Please tie the free end of the thumb drive's frame back to the hanger that carries it, so that the frame does not work on its joint each time the thumb is pushed.

The two seats are flush, in one plane. Take x down and z outward in that plane. The hanger takes a 2.2 mm tapping screw at (−18, 18). At the frame's end an M2 screw goes in at (−16, 71.5). A second screw there, at (−5, 71.5), has a 4 mm head that must stay clear, and a brace plate in the same layer keeps to x = −6 and above.

The thumb's 11.5 N acts up to 81 mm from the frame's joint, and the tie works 17 mm to the other side. Count on 55 N along it, in either direction, as if it held the thumb alone. Indoor use, ten a year.

Two flush seats 53.5 mm apart and 55 N along the line between them call for a flat strip. I cut it by laser from 2 mm aluminium 6061-T6, then drill, tumble and anodise it.

Its edge lies 3 mm outside the hole centres, so the strip is 6 mm wide at the hanger and widens to 8 mm at the frame. Across a 2.4 mm hole 3.6 × 2 mm remains, and 55 N makes less than 8 MPa. When the thumb pushes the other way the strip is in compression, where a thin one would bow first. At 6 × 2 mm it buckles only near 950 N.

Both holes are 2.4 mm, which clears the tapping screw and the M2 screw and lets the stay settle without straining the frame. The strip stays beyond x = −13, well away from the second screw's head and the brace plate.

CAD program (build123d, mm):

```python
"""Upper stay."""

from math import degrees, radians, sin, tan
from build123d import *

LINK_R = 4
PLATE_T = 2
PIN_HOLE = 1.98
TAPPING_CLEAR = 2.4
BRACE = [(-2, 3), (7, 7), (30.5, 42), (34.5, 68), (28, 44), (5, 10)]  # (x, z)
BRACE_ROOT, BRACE_TIP, BRACE_TOP = [(-2, 3), (6, 9)], (34.5, 68), [(-16, 71.5), (-5, 71.5)]
STAY_HOLES = [(-18, 18), BRACE_TOP[0]]
DROP_HOLES = [(-26.5, -18.5), (-5, -13.7), (3, -13.4)]
DROP_LINK = [(-30.5, -22.5, 3), (-12, -18, 5), (-4, -19.5, 6), (6, -17, 6), (16.5, -8.5, 1.2), (14.5, -6.5, 1.2), (3, -9, 8), (-10, -10, 8), (-30.5, -15.5, 3)]


def grown(points, radius):
    """The outline that lies one radius outside a polygon of hole centres."""
    with BuildSketch() as sketch:
        Polygon(*points, align=None)
        offset(amount=radius)
    return sketch.sketch


def corner_arc(before, corner, after, radius):
    """Start, middle and end of the arc that rounds a corner, and the angle that it turns through."""
    back, on = (before - corner).normalized(), (after - corner).normalized()
    half = radians(back.get_angle(on)) / 2
    reach = radius / tan(half)
    return corner + back * reach, corner + (back + on).normalized() * (radius / sin(half) - radius), corner + on * reach, 180 - 2 * degrees(half)


def path_arcs(path):
    """The rounded corners of an open path of (x, y, radius)."""
    points = [Vector(p[:2]) for p in path]
    return [corner_arc(*points[k - 1:k + 2], path[k][2]) for k in range(1, len(path) - 1)]


def rounded(corners):
    """A polygon of (x, y, radius)."""
    arcs = path_arcs([corners[-1], *corners, corners[0]])
    with BuildSketch() as sketch:
        with BuildLine():
            for last, arc in zip(arcs[-1:] + arcs, arcs):
                Line(last[2], arc[0])
                ThreePointArc(*arc[:3])
        make_face()
    return sketch.sketch


def prism(sketch, plane, start, end, mode=Mode.ADD):
    """Extrudes a sketch, laid on a plane, between two heights above that plane."""
    extrude(plane.offset(start) * sketch, amount=end - start, dir=plane.z_dir, mode=mode)


def bore(at, along, diameter, depth, mode=Mode.SUBTRACT):
    with Locations(Plane(at, z_dir=along)):
        Cylinder(diameter / 2, depth, align=(Align.CENTER, Align.CENTER, Align.MIN), mode=mode)


UP = (0, 0, 1)
STAYS = {  # outline in (x, z), holes as (x, z, diameter)
    "brace plate": (lambda: grown(BRACE, LINK_R), [(*p, PIN_HOLE) for p in (*BRACE_ROOT, BRACE_TIP)]),
    "upper stay": (lambda: grown([*STAY_HOLES, (STAY_HOLES[0][0], STAY_HOLES[1][1])], 3), [(*p, TAPPING_CLEAR) for p in STAY_HOLES]),
    "drop link": (lambda: rounded(DROP_LINK), [(*p, TAPPING_CLEAR) for p in DROP_HOLES]),
}
kind = "upper stay"

outline, holes = STAYS[kind]
with BuildPart() as part:
    prism(outline(), Plane.XY, 0, PLATE_T)
    for x, y, diameter in holes:
        bore((x, y, 0), UP, diameter, PLATE_T)

result = part.part
```
